On a rover's two steered legs, this piece joins the leg's tube to the case of the steering servo below it. Datum: the steering axis at the top of the case; x points outboard.

Mates with:
- the tube, 48 mm wide, with outer faces at x = -38 and -3 and its end 4 mm up. Two M3 screws go through each of these faces, 15.5 mm either side and 13 mm up;
- the case: four M3 screws at x = -25 and -9, 18 mm either side;
- the servo, which stands up out of the case: x from -30 to 10, 20 mm wide, 8.5 mm high;
- a 5 mm cable that comes down at x = -31, 12 mm to one side.

The tube is folded, so its depth scatters by a few tenths. A knock of 100 N acts upward 94 mm outboard. It runs wet. Two a year.

Two faces of a tube and one flat case top suggest a U, folded from 2 mm 5052-H32. The cheeks are 22 mm high and 35.4 mm apart: the 0.4 mm takes up the tube's scatter, and the screws draw the outboard cheek shut.

The servo stands where the base and the outboard bend would be. A window 20.8 mm wide, 0.4 mm clear of the servo on each side, therefore runs through both and 8.9 mm up the cheek. That stays below the cheek's screws. A round notch of 6.5 mm beside it passes the cable.

The base's screw holes are drilled after folding: the outboard two end 2.7 mm short of the bend, which would draw them oval. The weak place is the base beside the window, where two strips of 12.6 mm are left, less the screw holes and, on one side, the cable's notch. The 100 N knock should be tried on it before use.

The part in FreeCAD (millimetres):

```python
"""Swivel bracket. The swivel servo stands up through it, and the harness passes the servo's tail."""

import math

import FreeCAD as App
import Part
from FreeCAD import Vector

LEG_T = 2
PLATE_T = 3
CLEAR = {2: 2.4, 2.5: 2.9, 3: 3.4, 6: 6.6}  # ISO 273 medium
AXLE_Z = 60
SWIVEL_X = 186  # as far outboard as its case allows, for a short arm to the tread
UPRIGHT_X = 148
UPRIGHT_DEPTH = 35
BRACKET_W, BRACKET_H, BRACKET_SCREW_Y, BRACKET_SCREW_Z = 46, 22, 15.5, 13
BRACKET_SCREW_XS, BRACKET_HOLE_Y = (161, 177), 18
BRACKET_PLAY = 0.4  # at the outboard cheek, for the scatter of the folds; the screws draw it shut
BRACKET_HOLES = [(x - SWIVEL_X, way * BRACKET_HOLE_Y) for x in BRACKET_SCREW_XS for way in (-1, 1)]  # about the swivel axis
BOX_H = 38
LID_T = PLATE_T
BOX_TOP_Z = AXLE_Z + (BOX_H + LID_T) / 2
SWIVEL_RING_H = 7.5
SWIVEL_GAP = 1
CASE_Z = BOX_TOP_Z + SWIVEL_GAP + SWIVEL_RING_H
CASE_H = 31.5
CASE_TOP_Z = CASE_Z + CASE_H
SWIVEL_SERVO = (40, 20, 38)
SWIVEL_SERVO_NOSE = 10
SWIVEL_SERVO_PLAY = 0.4
SWIVEL_SERVO_Z = CASE_Z + LEG_T
SERVO_NOTCH_W, SERVO_NOTCH_Z = SWIVEL_SERVO[1] + 2 * SWIVEL_SERVO_PLAY, SWIVEL_SERVO_Z + SWIVEL_SERVO[2] + SWIVEL_SERVO_PLAY
HARNESS_NOTCH, HARNESS_NOTCH_D = (155.3, 11.9), 6.5  # past the servo's tail


def line(a, b):
    return Part.LineSegment(Vector(*a), Vector(*b)).toShape()


def arc(a, centre, radius, way_x, way_y, b):
    """Arc from a to b, by way of the diagonal point of its circle."""
    reach = radius * math.sqrt(0.5)
    middle = Vector(centre[0] + way_x * reach, centre[1] + way_y * reach)
    return Part.Arc(Vector(*a), middle, Vector(*b)).toShape()


def channel(width, height, thickness):
    """Section of a folded U that stands on y = 0."""
    outer = width / 2
    inner = outer - thickness
    bend = outer - 2 * thickness
    bend_y = 2 * thickness
    return Part.Face(Part.Wire([
        line((-outer, height), (-outer, bend_y)),
        arc((-outer, bend_y), (-bend, bend_y), 2 * thickness, -1, -1, (-bend, 0)),
        line((-bend, 0), (bend, 0)),
        arc((bend, 0), (bend, bend_y), 2 * thickness, 1, -1, (outer, bend_y)),
        line((outer, bend_y), (outer, height)),
        line((outer, height), (inner, height)),
        line((inner, height), (inner, bend_y)),
        arc((inner, bend_y), (bend, bend_y), thickness, 1, -1, (bend, thickness)),
        line((bend, thickness), (-bend, thickness)),
        arc((-bend, thickness), (-bend, bend_y), thickness, -1, -1, (-inner, bend_y)),
        line((-inner, bend_y), (-inner, height)),
        line((-inner, height), (-outer, height)),
    ]))


def bracket():
    """The U that takes an upright. The origin is under its base, on the swivel axis."""
    inside = UPRIGHT_DEPTH + BRACKET_PLAY
    middle = UPRIGHT_X + inside / 2 - SWIVEL_X
    width = inside + 2 * LEG_T
    section = channel(width, BRACKET_H, LEG_T)
    section.Placement = App.Placement(Vector(middle, BRACKET_W / 2, 0), App.Rotation(Vector(1, 0, 0), 90))
    folded = section.extrude(Vector(0, -BRACKET_W, 0))
    corners = [
        e for e in folded.Edges
        if abs(e.CenterOfMass.z - BRACKET_H) < 0.01 and abs(abs(e.CenterOfMass.y) - BRACKET_W / 2) < 0.01
    ]
    folded = folded.makeFillet(2, corners)
    holes = [Part.makeCylinder(CLEAR[3] / 2, LEG_T + 2, Vector(x, y, -1)) for x, y in BRACKET_HOLES]
    holes += [
        Part.makeCylinder(
            CLEAR[3] / 2, width + 2,
            Vector(middle - width / 2 - 1, way * BRACKET_SCREW_Y, BRACKET_SCREW_Z), Vector(1, 0, 0),
        )
        for way in (-1, 1)
    ]
    return folded.cut(holes)


def notch():
    """Outline of the servo's notch, with the harness's notch at its corner."""
    tail = SWIVEL_SERVO_NOSE - SWIVEL_SERVO[0] - SWIVEL_SERVO_PLAY
    end = tail + 2 * SWIVEL_SERVO[0]
    side = SERVO_NOTCH_W / 2
    x, y = HARNESS_NOTCH[0] - SWIVEL_X, HARNESS_NOTCH[1]
    radius = HARNESS_NOTCH_D / 2
    # where the harness's circle meets the tail and the side
    tail_y = y - math.sqrt(radius**2 - (tail - x)**2)
    side_x = x + math.sqrt(radius**2 - (side - y)**2)
    return Part.Face(Part.Wire([
        line((end, -side), (tail + 1, -side)),
        arc((tail + 1, -side), (tail + 1, 1 - side), 1, -1, -1, (tail, 1 - side)),
        line((tail, 1 - side), (tail, tail_y)),
        arc((tail, tail_y), (x, y), radius, -1, 1, (side_x, side)),
        line((side_x, side), (end, side)),
        line((end, side), (end, -side)),
    ]))


seat = bracket().cut(notch().extrude(Vector(0, 0, SERVO_NOTCH_Z - CASE_TOP_Z)))

result = seat.removeSplitter()
Part.show(result)
```
